- Four of these carry a robot's aluminium body shell on its frame, and guide it into place as it is lowered from above.
- Datum: the frame's level support surface and the vehicle's centreline. The support's outer end is 250 mm from the centreline. It is a 4 mm plate at the front and a 30 mm deep tube at the rear, where the last 3 mm are the cap of the tube's plastic end plug.
- The shell above is 2 mm sheet. Its underside is 15.7 over the support's outer end and falls outward at 12 degrees.
- The shell may come down 10 mm off centre, and should end within 1 mm or so.
- Load on one rest: 450 N downward, 200 N sideways.
- Lifted off only for repairs. Damp. 240 a year.

Carrying and centring can both be done by the outline of a flat plate set on edge. The rest is laser-cut from 3 mm 5052, the same alloy as the shell, and welded under it.

Its upper edge follows the shell's 12 degree slope from 205 to 275 mm off the centreline. Its level lower edge stands on the last 35 mm of the support. There 450 N over 105 mm² is only 4.3 MPa. At the rear, without the plug's cap, it is 4.7 MPa over 96 mm².

Outside the support a horn hangs down. Its first 6 mm are vertical with 1 mm of play, and reach past the 4 mm plate. Below that it leans outward by 10 mm over 15 mm of height. A shell 10 mm off centre is therefore caught and slides into line by its own weight. The horn is 21 mm wide at its root, so a 200 N side push hardly loads it.

The model, in build123d:

```python
"""Deck rest, drawn lying flat: x runs out from the centreline, y up from the support, z through the sheet."""

import math
from build123d import *

SKIN = 2
SEAM = 0.1
FENDER_X, FENDER_Z, FENDER_SLOPE = 437, 383, 12
TUBE = 30
THIN = 3
TOP_RAIL_Z = 360
TOP_PLATE_X = 250
REST_X, REST_HORN, REST_PLAY = (205, 275), (6, 15, 10), 1  # the horn: its straight, and its lead-in, high and wide
FRAME_TOP = TOP_RAIL_Z + TUBE / 2
DECK_Z = FRAME_TOP + TUBE
X = Vector(1, 0, 0)
Y = Vector(0, 1, 0)


def sin(angle):
    return math.sin(math.radians(angle))


def cos(angle):
    return math.cos(math.radians(angle))


def at_x(x):
    return Plane(origin=(x, 0, 0), z_dir=X)


def at_y(y):
    return Plane(origin=(0, y, 0), z_dir=Y)


def meet(*planes):
    """The corner of three planes."""
    (a, b, c), (u, v, w) = [p.z_dir for p in planes], [p.z_dir.dot(p.origin) for p in planes]
    return (b.cross(c) * u + c.cross(a) * v + a.cross(b) * w) / a.dot(b.cross(c))


def over(plane, x, y):
    return meet(plane, at_x(x), at_y(y))


FENDER = Plane(origin=(FENDER_X, 0, FENDER_Z), z_dir=(sin(FENDER_SLOPE), 0, cos(FENDER_SLOPE)))

under, side, (straight, lead, flare) = FENDER.offset(-SKIN - SEAM), TOP_PLATE_X + REST_PLAY, REST_HORN
inner, outer = ((x, over(under, x, 0).Z - DECK_Z) for x in REST_X)
with BuildPart() as rest:
    with BuildSketch():
        Polygon(inner, (REST_X[0] + flare, 0), (side, 0), (side, -straight), (side + flare, -straight - lead), (side + flare + 5, -straight - lead), outer, align=None)
    extrude(amount=THIN / 2, both=True)

result = rest.part
```
